Treading on this piece forces a caster to the floor and so lifts the front of a rolling ladder. It reaches forward from a 25.4 mm round tube that turns on a fixed shaft; measured from that axis, the toe presses 205 mm ahead, the caster's M10 stem comes up from below at 48 mm, 25 mm long and held by a 2 mm washer and an 11.4 mm lock nut, and an upright rib stands on top as far as 32 mm. A stamp of 700 N must not bend it, and two on each ladder make 2,000 a year.

The piece is a lever and the caster's mount at once, and a flat bar shape does both. It is laser cut from S355 plate, 9.53 mm thick and 54 mm wide, and butts against the front of the tube, where it is welded.

The weakest section is at the stem's 10.5 mm hole. The toe is 157 mm away, so 700 N gives 110 N m on 43.5 mm of width, or 167 MPa against 355. The stem limits the thickness from the other side: plate, washer and nut take 22.9 of its 25 mm.

The tip lies 230 mm from the axis, which leaves 25 mm of pedal beyond the toe's pressure point. It is a full half circle, so it has no corner to catch an ankle.

The model, in CadQuery:

```python
"""Pedal. Origin on the pivot, nose toward -y."""

import cadquery as cq

TUBE = 25.4
HALF = TUBE / 2
M10_HOLE = 10.5
PEDAL_W = 54
PEDAL_REACH = 230
STEM_REACH = 48
PEDAL_T = 9.53

pedal = (
    cq.Workplane("XY")
    .moveTo(-PEDAL_W / 2, -HALF)
    .lineTo(-PEDAL_W / 2, PEDAL_W / 2 - PEDAL_REACH)
    .threePointArc((0, -PEDAL_REACH), (PEDAL_W / 2, PEDAL_W / 2 - PEDAL_REACH))
    .lineTo(PEDAL_W / 2, -HALF)
    .close()
    .moveTo(0, -STEM_REACH)
    .circle(M10_HOLE / 2)
    .extrude(PEDAL_T / 2, both=True)
)

result = pedal
```
